- Covers the ring-shaped gap round a motor in a robot's shoulder, against dust and knocks.
- Datum: the motor's axis, x level and y up, in mm.
- Lies in a round recess, Ø222, on a machined ring between Ø158 and Ø219.
- The motor's body, 110 × 110, stands out through it.
- M5 threads in the ring: (−23, 85), (0, 85), (23, 85) and (61, −61). A small plug plate goes on top and shares the upper three.
- Two Ø10 grease pipes at (0, 68) and (−71, −18) end 3 mm above the ring. The plug plate must lie flat across the upper one.
- No load but its own weight and an occasional knock.
- 200 a year.

The grease pipes settle the thickness: at 3 mm the cover is flush with their ends, and the plug plate lies flat on the cover and the upper pipe.

It is a flat disc of S235, laser-cut and painted. At Ø220 it drops into the recess with 1 mm to spare all round. The window is 112 mm square, 1 mm clear of each side of the motor, so the plate can go on after the motor is in.

The pipe holes are Ø11, which lets the plate slide over both pipes at once. Between the upper hole and the window 6.5 mm of sheet remain. Four Ø5.5 holes match the threads. The upper three screws also hold the plug plate, so only one screw belongs to this cover alone.

CAD program (build123d, mm):

```python
"""Shoulder plate near."""

import math
from dataclasses import dataclass
from build123d import *

def polar(r, degrees, centre=(0, 0)):
    return (centre[0] + r * math.cos(math.radians(degrees)), centre[1] + r * math.sin(math.radians(degrees)))


FLIP = Rot(180, 0, 0)


def outline(points, on=Plane.XY):
    """A face through corners (x, y) or (x, y, radius)."""
    with BuildSketch() as sketch:
        Polygon(*[p[:2] for p in points], align=None)
        for p in points:
            if len(p) > 2:
                fillet(sketch.vertices().sort_by_distance((p[0], p[1], 0))[0], p[2])
    face = sketch.face()
    return on.location * (face if face.normal_at().Z > 0 else -face)


def chamfered(profile):
    """Corners (d, z) or (d, z, chamfer) of a turned section, with each chamfer drawn out as two corners."""
    out = []
    for k, (d, z, *size) in enumerate(profile):
        for other in (profile[k - 1], profile[(k + 1) % len(profile)]) if size else ():
            step = size[0] / math.hypot((other[0] - d) / 2, other[1] - z)
            out.append((d + (other[0] - d) * step, z + (other[1] - z) * step))
        out += [] if size else [(d, z)]
    return out


def half_section(profile):
    """The sketch of a turned piece, from corners (diameter, z)."""
    return outline([(d / 2, z) for d, z in chamfered(profile)], Plane.XZ)


def circle(d, at=(0, 0)):
    return Pos(*at) * Face(Wire.make_circle(d / 2))


def cut(*solids):
    add(list(solids), mode=Mode.SUBTRACT)


PITCH = {3: 0.5, 4: 0.7, 5: 0.8, 6: 1, 8: 1.25, 10: 1.5, 16: 2}
TAP_DRILL = {3: 2.5, 4: 3.3, 5: 4.2, 6: 5, 8: 6.8, 10: 8.5, 16: 14}
HERE = Location()


def facing(z, way, on=HERE, at=(0, 0)):
    """A frame at a point of the level z, with its Z out of the face: way is 1 if the face looks up, -1 if down."""
    return on * Pos(*at, z) * (HERE if way > 0 else FLIP)


@dataclass
class Holes:
    """A pattern of holes that go in at the level z. kind: drilled, flat, reamed, tapped or tapped through; sink: a counterbore's diameter and depth; cone: a countersink's diameter."""
    at: list
    z: float
    way: int
    d: float
    depth: float
    kind: str = "drilled"
    sink: tuple = ()
    on: Location = None
    cone: float = 0

    @property
    def frames(self):
        return [facing(self.z, self.way, self.on or HERE, p) for p in self.at]

    @property
    def drilled_depth(self):
        return self.depth + (3 * PITCH[self.d] if self.kind == "tapped" else 0)

    def solids(self):
        steps = [(self.d, self.depth)] + ([self.sink] if self.sink else []) + ([(TAP_DRILL[self.d], self.drilled_depth)] if self.kind == "tapped" else [])
        steps.sort(reverse=True)
        corners = [c for (d, deep), above in zip(steps, [0] + [s[1] for s in steps]) for c in ((d, -above), (d, -deep))]
        if self.cone:
            corners[:1] = [(self.cone, 0), (self.d, (self.d - self.cone) / 2)]
        hole = Solid.revolve(half_section([(0, 0), *corners, (0, corners[-1][1])]), 360, Axis.Z)
        return [frame * hole for frame in self.frames]

    def threads(self):
        ends = [[[round(v, 3) for v in (frame * Pos(0, 0, -deep)).position] for deep in (0, self.depth)] for frame in self.frames]
        return [{"male": False, "d": self.d, "pitch": PITCH[self.d], "from": a, "to": b} for a, b in ends]


def machine(features):
    for feature in features:
        cut(*feature.solids())


def flat(face, thick, work=()):
    with BuildPart() as plate:
        extrude(face, thick, dir=(0, 0, 1))
        machine(work)
    return plate.part


def through(at, d, thick):
    return Holes(at, thick, 1, d, thick)


RECESS_D = 222
PLATE_THICK = 3
CLUSTER, CLUSTER_PLUG = [(-23, 85), (0, 85), (23, 85)], (0, 68)
BREATHER, PLATE_SCREW = polar(73, 194), polar(86, 315)
PIPES = [CLUSTER_PLUG, BREATHER]
PIPE_D = 10

window = outline([(x * 56, y * 56, 6) for x, y in ((-1, -1), (1, -1), (1, 1), (-1, 1))])

result = flat(circle(RECESS_D - 2) - window, PLATE_THICK, [through([*CLUSTER, PLATE_SCREW], 5.5, PLATE_THICK), through(PIPES, PIPE_D + 1, PLATE_THICK)])
```
